The cable of a rover's arm comes up through the deck beside the shoulder. It needs a fixed outlet, so that it rises clear of the deck before it loops across to the moving arm.

- Cable: 3.5 mm thick, held at the top by a rubber grommet made for a 7 mm hole.
- Outlet at least 30 mm above the tray on the deck.
- Tray, deck and plate below are 9.1 mm thick together, with one 12.2 mm hole through all three. Nothing may stick out underneath.
- The turning shoulder joint ends 13.5 mm from the outlet's axis.
- The cable tugs sideways with a few newtons and rubs as the arm moves.
- One needed.

One hollow round piece does it all, so I turn it from 6061-T6 bar and drill it through at 7 mm. The grommet then fits the top without a step, and the cable has a straight way down.

The spigot is 12 mm in diameter and 9 mm long. It passes tray, deck and plate, and ends 0.1 mm short of the underside. With 2.5 mm of wall, it takes the cable's tug, while adhesive under the shoulder only has to hold the post down.

Above the tray the post is 18 mm across, which gives a 3 mm shoulder all round and leaves 4.5 mm to the turning joint. It stands 34 mm high. The top rim has a 3 mm chamfer, so that the cable doesn't chafe on a corner when the arm pulls it over.

The model, in CadQuery:

```python
"""Cable post."""

import cadquery as cq

LEAD = 0.4  # lead-in chamfer at the spigot's end
GROMMET_D = 7
CABLE_POST = (374, 32, 18, 34)

*_, d, high = CABLE_POST
spigot = cq.Workplane("XY").circle(12 / 2).extrude(-9).faces("<Z").edges().chamfer(LEAD)
post = (
    cq.Workplane("XY")
    .circle(d / 2)
    .extrude(high)
    .faces(">Z")
    .edges()
    .chamfer(3)
    .union(spigot)
    .faces(">Z")
    .workplane()
    .hole(GROMMET_D)
)

result = post
```
